A walking aid carries its frame and electronics in a housing on the wearer's lower back. This part closes that housing from behind. Positions are from the middle of the joint plane: x sideways, z up, depth rearward.

- The front shell's rim is 210 wide and 112 high. Six 2.9 mm thread-forming screws come through it at (±78, -43), (±60, 43) and (±20, 43), and reach 11 mm past the joint.
- Two clamp levers pivot at x ±84, z 42, depth 12.6. Each is up to 19 wide, hangs 55 below its pivot and swings out 103 degrees. A finger must get under its tail.
- An 18 mm washer under each lever, at z 41, passes into the housing.
- Frame and jaws inside reach 10 mm deep.
- A rubber panel plugs each end, in a window 8 mm inside the housing's outline; a waist tube passes through it.
- Foam on the front shell's rim seals the joint. A foam ring round each washer, 21.2 mm outside and 1.5 thick, is glued inside this shell.
- An oval badge, 40 x 34 x 1.5, goes on the back.
- Rain, and leaning against chairs.
- 600 a year.

The shell has to cover a mechanism, keep rain out and let two levers lie flush. I mould it in PC-ABS with a 2 mm wall, pulled straight rearward. Left solid, the lips round the end windows would be 5 mm thick at their heaviest and would sink, so they are hollowed from inside to 2 mm. The window's edge still squeezes the panel, on a width of 1.7 mm. A panel flange of 1.8 mm would float in the hollow. I ask the end panels' designer to thicken the flanges behind the joint, to 4.8 mm at their edge, so that they fill it with 0.1 mm free. Three tangent arcs of radius 28, 115 and 33 mm form the back. The top arc's centre lies 1.5 mm in front of the joint, so the wall there already leans 3 degrees and releases.

Each lever lies in a groove 4 mm deep with about 1 mm free on each side. A scoop of 39 mm radius alone would leave only 3.3 mm under its tail, which takes a fingernail but not a finger. So the scoop goes 9 mm deeper in a well 19 mm wide, just inside the groove's width, with the wall following it inside; that leaves 12 mm under the tail and stays 7 mm clear of the frame. A well takes the lever's head, and its floor closes round the washer with an 18.4 mm hole, so only a narrow ring is left to seal.

Six bosses, 5.8 mm across at the joint, have 2.5 mm pilots for the screws. The screws need only 11.5 mm, but behind such pilots the bosses would be solid, 6 mm across for 8 to 11 mm, and would leave sink marks on the back. So the pilots run on to 18 mm at x ±60, 20 mm at x ±20 and 21 mm in the lower two. That leaves 3 to 4 mm behind them, which may still show faintly. The shield round the badge stands 1.2 mm proud and is hollowed behind up to z 53, which keeps its wall at 2 mm, and at 2.9 on the tongue that holds the badge. A hollow that ended at z 40, below the upper bosses, would leave 3.2 mm above it, and 4.1 at the tongue's top edge, and that would sink. The hollow's roof lies along the pull so that it releases, and the bosses at x ±20 reach on into the raised wall. The roof meets the wall 6 mm from the joint; the rim in front of that, and a strip up to 5 mm wide inside the shield's edge, stay 3.2 mm thick and may still sink a little. The badge sits in a recess with 0.2 mm round it at the floor. The recess flares so that it releases, and leaves up to 0.95 mm at the badge's face. As the badge is flat and the back is curved, it stands 1.2 mm proud at its top and bottom.

CAD program (build123d, mm):

```python
"""Lumbar rear shell, from the middle of the joint plane: x sideways, y forward (so depth is -y), z up."""

import math
from functools import cache
from build123d import *

CUT = Mode.SUBTRACT


def sin(a):
    return math.sin(math.radians(a))


def cos(a):
    return math.cos(math.radians(a))


def tan(a):
    return math.tan(math.radians(a))


HIP_Z = 346
TUBE_SLOPE, TUBE_REACH = 34, 208  # the plane of the waist tubes, and the way along it from hip axis to slide
LUMBAR_Y, LUMBAR_Z, LEAN, WALL = -177, 446, 8, 2
CROWN_R, BACK_R, BELLY_R, CROWN_AT, BACK_ARC = 28, 115, 33, (1.5, 28), (67, 102)  # three tangent arcs from top to bottom
FACE_AT = (23, 41)  # a point of the flat face that lies on the belt
END_ROWS = [(99, 0), (103, 3), (105, 7)]  # x and inset of the rounded ends
WINDOW_INSET, FACE_SHARE = 8, 0.55
LIP_ROWS = [(98.3, WALL, WALL), (101.4, 4.3, 2.9), *((x, WINDOW_INSET, WINDOW_INSET * FACE_SHARE) for x in (103.3, 106))]  # x, inset and face's inset of the room: a wall inside the rounded ends, then out by the window
SHIELD = [(-62, 70), (-62, 46, 20), (-20, -33, 30), (20, -33, 30), (62, 46, 20), (62, 70)]
RELIEF = [(-56, 53, 2), (-56, 46, 10), (-18, -29, 28), (18, -29, 28), (56, 46, 10), (56, 53, 2)]  # the wall follows the shield inside
TONGUE = [(-51, 44, 2), (-15, -15, 24), (15, -15, 24), (51, 44, 2)]
SHIELD_RISE, TONGUE_RISE, BADGE_ANGLE, BADGE, BADGE_T = 1.2, 2.1, 77.5, (20, 17), 1.5
SCOOP_X, SCOOP_Z, SCOOP_R, SCOOP_DEEP = 68, -11, 39, 5.5
FINGER_DEEP = 9  # how much deeper the scoop goes under the lever's tail
LEVER_X, GROOVE_W, GROOVE_DEEP, POCKET_Z, WELL_WALL = 84, 20.6, 4, (25, 53), 1.7
CASE_SCREWS = [(x * s, z) for x, z in ((78, -43), (60, 43), (20, 43)) for s in (1, -1)]
PILOT_DEEP = {78: 21, 60: 18, 20: 20}  # by the screw's x; they core the bosses nearly to the back, against sink marks
END_SEAM, SEAM = ((94, 19), (104, 10.5)), (0.8, 0.5)  # from each lever's groove down to the end: its two ends, width and depth
SLIDE_Y, SLIDE_Z = -TUBE_REACH * cos(TUBE_SLOPE), HIP_Z + TUBE_REACH * sin(TUBE_SLOPE)
BOLT_Z = 23
JAW_Y = (-8, -1.5)
WASHER_D = 18
WASHER_T = 4


def peg(d, z0, z1, at=(0, 0), draft=0):
    """A round boss or hole along z: d across at z0, narrowing by its draft toward z1."""
    plane = Plane((*at, z0), z_dir=(0, 0, z1 - z0))
    return Solid.make_cone(d / 2, d / 2 - abs(z1 - z0) * tan(draft), abs(z1 - z0), plane) if draft else Solid.make_cylinder(d / 2, abs(z1 - z0), plane)


def outline(rows):
    """A face from corners (x, y) or (x, y, radius)."""
    with BuildSketch() as sketch:
        with BuildLine():
            Polyline(*[r[:2] for r in rows], close=True)
        make_face()
        for r in rows:
            if len(r) > 2:
                fillet(sketch.vertices().sort_by_distance(r[:2])[0], r[2])
    face = sketch.face()
    return face if face.normal_at().Z > 0 else -face


def tray(w, h, r, rows, at=(0, 0)):
    """A block with round corners through rows (z, inset): drafted walls and bevels."""
    with BuildPart() as part:
        for z, inset in rows:
            with BuildSketch(Plane((*at, z))):
                RectangleRounded(w - 2 * inset, h - 2 * inset, max(r - inset, 0.3))
        loft(ruled=True)
    return part.part


LUMBAR = Pos(0, LUMBAR_Y, LUMBAR_Z)
BEAM = Pos(0, SLIDE_Y, SLIDE_Z) * Rot(-LEAN, 0, 0)
REARWARD = Rot(90, 0, 0)  # a feature's z runs rearward, its y up
BACK_AT = (CROWN_AT[0] + (BACK_R - CROWN_R) * sin(BACK_ARC[0]), CROWN_AT[1] - (BACK_R - CROWN_R) * cos(BACK_ARC[0]))
BELLY_AT = (BACK_AT[0] - (BACK_R - BELLY_R) * sin(BACK_ARC[1]), BACK_AT[1] + (BACK_R - BELLY_R) * cos(BACK_ARC[1]))


def lumbar_section(x, inset, face_inset):
    """The housing's section across x: three arcs behind the parting, the flat face and two short arcs in front of it."""
    on = lambda centre, r, a, way=1: (way * (centre[0] - (r - inset) * sin(a)), centre[1] + (r - inset) * cos(a))
    top, bottom = math.degrees(math.asin(CROWN_AT[0] / (CROWN_R - inset))), 180 - math.degrees(math.asin(BELLY_AT[0] / (BELLY_R - inset)))
    arcs = [(CROWN_AT, CROWN_R, top, BACK_ARC[0], 1), (BACK_AT, BACK_R, *BACK_ARC, 1), (BELLY_AT, BELLY_R, BACK_ARC[1], bottom, 1)]
    face = FACE_AT[0] * cos(LEAN) - FACE_AT[1] * sin(LEAN) - face_inset
    meets = lambda centre, r: math.degrees(math.asin((face + centre[0] * cos(LEAN) + centre[1] * sin(LEAN)) / (r - inset)))
    arcs += [(BELLY_AT, BELLY_R, bottom, 180 + LEAN - meets(BELLY_AT, BELLY_R), -1), (CROWN_AT, CROWN_R, LEAN + meets(CROWN_AT, CROWN_R), top, -1)]
    with BuildLine(Plane.YZ.offset(x)) as line:
        for centre, r, a, b, way in arcs:
            ThreePointArc(*(on(centre, r, angle, way) for angle in (a, (a + b) / 2, b)))
        Line(on(BELLY_AT, BELLY_R, arcs[3][3], -1), on(CROWN_AT, CROWN_R, arcs[4][2], -1))
    return line.wire()


def lumbar_body(inset, half, face_inset=None):
    return Solid.extrude(Face(lumbar_section(-half, inset, inset if face_inset is None else face_inset)), (2 * half, 0, 0))


def rearward(face, z0, z1):
    """A prism along the shells' pull."""
    return REARWARD * Solid.extrude(Pos(0, 0, z0) * face, (0, 0, z1 - z0))


@cache
def lumbar_skin():
    rows = [(-x, inset) for x, inset in END_ROWS[::-1]] + END_ROWS
    return Solid.make_loft([lumbar_section(x, inset, inset * FACE_SHARE) for x, inset in rows], ruled=True)


def scoop(s, grow):
    """The finger's hollow under a lever's tail."""
    with BuildPart() as part:
        add(peg(2 * (SCOOP_R + grow), SCOOP_X - grow, 120))
        fillet(part.edges().sort_by(Axis.Z)[0], 8 + grow)
    return Pos(0, BACK_AT[0] - BACK_R + SCOOP_DEEP - SCOOP_R, SCOOP_Z) * Rot(0, s * 90, 0) * part.part


def finger_well(s, grow):
    """The scoop's deeper middle, just inside the groove's width, which lets a finger under the tail."""
    with BuildPart() as part:
        add(REARWARD * tray(GROOVE_W - 1.2 + 2 * grow, 2 * (SCOOP_R + grow), 1.5 + grow, [(12, 0.3), (40, -0.2)], (s * LEVER_X, SCOOP_Z)))
        add(Pos(0, BACK_AT[0] - BACK_R + SCOOP_DEEP + FINGER_DEEP - SCOOP_R, SCOOP_Z) * Rot(0, 90, 0) * peg(2 * (SCOOP_R + grow), -120, 120), mode=Mode.INTERSECT)
    return part.part


def lever_groove(s, grow):
    block = REARWARD * tray(GROOVE_W + 2 * grow, POCKET_Z[1] - SCOOP_Z + 2 * grow, 2 + grow, [(3, 0.6), (40, -0.4)], (s * LEVER_X, (POCKET_Z[1] + SCOOP_Z) / 2))
    return block - lumbar_body(GROOVE_DEEP + grow, 110)


@cache
def lumbar_room():
    """All that the two shells enclose, with the windows for the end panels."""
    rows = [(-x, inset, face_inset) for x, inset, face_inset in LIP_ROWS[::-1]] + LIP_ROWS
    room = Solid.make_loft([lumbar_section(*row) for row in rows], ruled=True)
    room += lumbar_body(WALL - SHIELD_RISE, 70) & rearward(outline(RELIEF), 5, 40)
    return room - [cutter(s, WALL) for s in (1, -1) for cutter in (scoop, finger_well, lever_groove)] - [lever_well(s, WELL_WALL) for s in (1, -1)]


def on_ear(s, off):
    """On a clamp screw's axis, behind its jaw, with z pointing rearward."""
    return LUMBAR.inverse() * BEAM * Pos(s * LEVER_X, JAW_Y[0] - off, BOLT_Z) * REARWARD


def lever_well(s, grow=0):
    """The well for a lever's head. Its floor shuts the housing round the cam washer."""
    well = REARWARD * tray(GROOVE_W - 1.2 + 2 * grow, POCKET_Z[1] - POCKET_Z[0] - 2 + 2 * grow, 1.5 + grow, [(0, 0.4), (36, -0.1)], (s * LEVER_X, sum(POCKET_Z) / 2))
    return well.split(Plane(on_ear(s, WASHER_T - 0.5 - grow)))


def washer_holes():
    return [REARWARD * peg(WASHER_D + 0.4, 0, 8, (s * LEVER_X, on_ear(s, WASHER_T - 1.4).position.Z), -1) for s in (1, -1)]


def raised(rows, rise, bevel):
    """A panel that stands proud of the back, with a bevelled edge."""
    with BuildPart() as part:
        add(lumbar_body(-rise, 70) & rearward(outline(rows), 0, 40))
        crown = [face for face in part.faces().filter_by(GeomType.CYLINDER) if abs(face.axis_of_rotation.direction.X) > 0.99]
        chamfer([e for face in crown for e in face.edges() if e.center().Y < -1 and sum(e in other.edges() for other in crown) == 1], bevel - 0.2)
    return part.part


BADGE_AT = Pos(0, *BACK_AT) * Rot(BADGE_ANGLE, 0, 0) * Pos(0, 0, BACK_R + TONGUE_RISE - BADGE_T)


def end_seam(s):
    with BuildSketch() as sketch:
        SlotArc(Edge.make_line(*((s * x, z) for x, z in END_SEAM)), SEAM[0])
    return rearward(sketch.face(), 10, 40) - Pos(0, SEAM[1], 0) * lumbar_skin()


@cache
def rear_skin():
    with BuildPart() as part:
        add(lumbar_skin())
        add([raised(SHIELD, SHIELD_RISE, SHIELD_RISE), raised(TONGUE, TONGUE_RISE, TONGUE_RISE - SHIELD_RISE)])
        add(BADGE_AT * Solid.make_loft([Wire(Edge.make_ellipse(BADGE[0] + 0.2 + z / 2, BADGE[1] + 0.2 + z / 2, Plane.XY.offset(z))) for z in (0, 3)]), mode=CUT)
        add([cutter(s, 0) for s in (1, -1) for cutter in (scoop, finger_well, lever_groove)], mode=CUT)
        add([end_seam(1), end_seam(-1)], mode=CUT)
        split(bisect_by=Plane.XZ, keep=Keep.TOP)
    return part.part


def rear_pilots():
    return [REARWARD * peg(2.5, 0, PILOT_DEEP[abs(at[0])], at, 0.6) for at in CASE_SCREWS]


with BuildPart() as part:
    add(rear_skin())
    add(lumbar_room(), mode=CUT)
    add([lever_well(1), lever_well(-1), *washer_holes()], mode=CUT)
    for at in CASE_SCREWS:  # bosses for the screws from the body side; those in the shield's hollow reach on into its raised wall
        rise = SHIELD_RISE if abs(at[0]) < RELIEF[-1][0] else 0
        add((REARWARD * peg(5.8, 0, 36, at, -0.6)) & lumbar_body(WALL / 2 - rise, 110))
    add(rear_pilots(), mode=CUT)

result = part.part
```
